We need the suction duct under a vacuum cutting bed, 200 a year. Take its long axis as y, with zero at mid-length and z up.

Eight valves sit on its two vertical sides, four a side, at y = ±417.5 and ±1,252.5. Each has a 50 mm port and a face-sealed flange, 106 mm long, with M5 screws 45 mm either side of the port. A relief valve with the same face goes on the +x side at y = 700. A 63 x 3 mm PVC suction pipe enters that side at y = 250, 1 mm above the axis.

The duct hangs under three steel cross beams at y = -835, 0 and 835, whose undersides are 50 mm above the axis. A returning belt runs 58 mm below the axis. The ends get separate caps. Inside pressure is 0.3 bar below the room.

The valves need flat, parallel sides and the cross beams a flat top, so a square tube does the work of a fabricated box. I take S235 hollow section, 100 x 100 x 5 mm, sawn to 2,660 mm and drilled. It can be welded straight to the beams.

The size is settled from both sides. Its top meets the beams, and its underside clears the belt by 8 mm; a 120 mm tube would foul the belt. Inside, 90 x 90 mm gives 8,100 mm², against about 2,550 mm² in the pipe.

Suction hardly loads the wall: 0.03 x 90² / 12 / (5² / 6) = 5 MPa. The 5 mm serves the threads, giving M5 six turns without nuts inside a closed tube. The last flange ends 24.5 mm before the tube does. The pipe hole is 64 mm. PVC pipe of this size may measure 63.3 mm, 0.1 mm more than a close hole of 63.2 mm, before any sealant; 64 mm leaves at least 0.35 mm all round for sealant.

The part in FreeCAD (millimetres):

```python
"""Manifold."""

import FreeCAD as App
import Part
from FreeCAD import Vector

RIGHT = Vector(1, 0, 0)
SIDES = (1, -1)
CROSS_TUBE = (60, 120, 5)
MANIFOLD_TUBE = (100, 100, 5)
FELT_T = 4
FELT_TOP = 860
DECK_TOP = FELT_TOP - FELT_T
ZONE_L = 835
DECK_SKIN = 3
DECK_WEB = 40
DECK_Z = DECK_TOP - 2 * DECK_SKIN - DECK_WEB
MANIFOLD_L, BRANCH_D = 2660, 50
RELIEF_Y = 700
DECK_LIFT = 6
CROSS_TOP = DECK_Z - DECK_LIFT
MANIFOLD_Z = CROSS_TOP - CROSS_TUBE[1] - MANIFOLD_TUBE[1] / 2
PIPE_D = 63
PIPE_Y = 250
PIPE_Z = 635
ZONES_Y = [(k - 1.5) * ZONE_L for k in range(4)]
SCREW_D, SCREW_L, SCREW_PITCH = 5, 12, 0.8
SCREW_SEAT = MANIFOLD_TUBE[0] / 2 + 6


def span(size, middle=0):
    return middle - size / 2, middle + size / 2


def slab(wide, length, high, radius):
    """A block about the origin whose corners are rounded as seen along y."""
    block = Part.makeBox(wide, length, high, Vector(-wide / 2, -length / 2, -high / 2))
    return block.makeFillet(radius, [e for e in block.Edges if e.BoundBox.YLength > length / 2])


def bore(d, x, places):
    """A cylinder along x between two positions, at each (y, z)."""
    return [Part.makeCylinder(d / 2, x[1] - x[0], Vector(x[0], y, z), RIGHT) for y, z in places]


def tapped(side, valves_y):
    """Tapped holes that go three and a half pitches past the screws' tips."""
    tip = SCREW_SEAT - SCREW_L - 3.5 * SCREW_PITCH
    x = sorted((side * tip, side * SCREW_SEAT))
    return bore(SCREW_D, x, [(y + s * 45, 0) for y in valves_y for s in SIDES])


def tube_corner(wall):
    return 1.5 * wall


def box_tube(size, length):
    """Rectangular hollow section along y, about the origin."""
    wide, high, wall = size
    outside = slab(wide, length, high, tube_corner(wall))
    inside = slab(wide - 2 * wall, length, high - 2 * wall, tube_corner(wall) - wall)
    return outside.cut(inside)


duct = box_tube(MANIFOLD_TUBE, MANIFOLD_L)
holes = bore(BRANCH_D, span(MANIFOLD_TUBE[0] + 2), [(y, 0) for y in ZONES_Y])
holes += bore(PIPE_D + 1, (0, MANIFOLD_TUBE[0]), [(PIPE_Y, PIPE_Z - MANIFOLD_Z)])  # the pipe may be 0.3 over size, and needs sealant round it
holes += bore(BRANCH_D, (0, MANIFOLD_TUBE[0]), [(RELIEF_Y, 0)])
holes += tapped(1, ZONES_Y + [RELIEF_Y])
holes += tapped(-1, ZONES_Y)

result = duct.cut(holes)
Part.show(result)
```
